- Sits between a hot motor housing, at about 103 °C, and the ball guide block that carries it, which should stay under 80 °C.
- The gap between their flat faces is 1.0 mm. It also sets the coils' height round a fixed shaft, where there is only 0.6 mm of air.
- Datum: the middle of the guide block's top, 35 mm across and 25 mm along the travel.
- M3 screws pass through at ±15 mm across, ±8 mm along.
- 2.5 mm dowels pass through at ±14 mm across, on the middle line.
- The joint carries a 5 kg payload, with up to 5 N·m of tilt.
- 300 a year.

Two things matter: little heat through, and a thickness that can be trusted. Phenolic laminate, sold ground to 1 mm, gives both, and the laser cuts only the outline and the holes.

That outline is an H. Two strips, 5 × 25 mm, lie under the screw rows, so the clamping force goes straight through solid material. A 5 mm bar joins them across the middle and steadies the housing. The rest is air. About 330 mm² bears out of 875 mm², so at 0.3 W/m·K the laminate passes 0.3 × 330 × 10⁻⁶ / 0.001 = 0.10 W/K.

Tilt of 5 N·m over 30 mm adds 167 N to one strip, about 1.6 MPa. The dowel holes are 2.7 mm, so the dowels locate the housing on the block directly and not through the laminate. The screw holes are 3.2 mm.

The model, in CadQuery:

```python
"""Heat break."""

import cadquery as cq

LEAD_IN = 0.3
GUIDE_L = 25
GUIDE_HOLES = (30, 16)
PIN_D = 2.5
PIN_XS = (-14, 14)
BREAK_T, BREAK_W = 1, 5  # heat break between housing and block
KEY_HOLE_D = 3.2
BOND = 0.1


def square(across, along):
    return [(sx * across / 2, sy * along / 2) for sx in (-1, 1) for sy in (-1, 1)]


bridge = cq.Workplane("XY").rect(GUIDE_HOLES[0], BREAK_W).extrude(BREAK_T)

pad = (
    cq.Workplane("XY")
    .rarray(GUIDE_HOLES[0], 1, 2, 1)
    .rect(BREAK_W, GUIDE_L)
    .extrude(BREAK_T)
    .edges("|Z")
    .fillet(LEAD_IN)
    .union(bridge)
    .faces(">Z")
    .workplane(origin=(0, 0, BREAK_T))
    .pushPoints([(x, 0) for x in PIN_XS])
    .hole(PIN_D + 2 * BOND)
    .pushPoints(square(*GUIDE_HOLES))
    .hole(KEY_HOLE_D)
)

result = pad
```
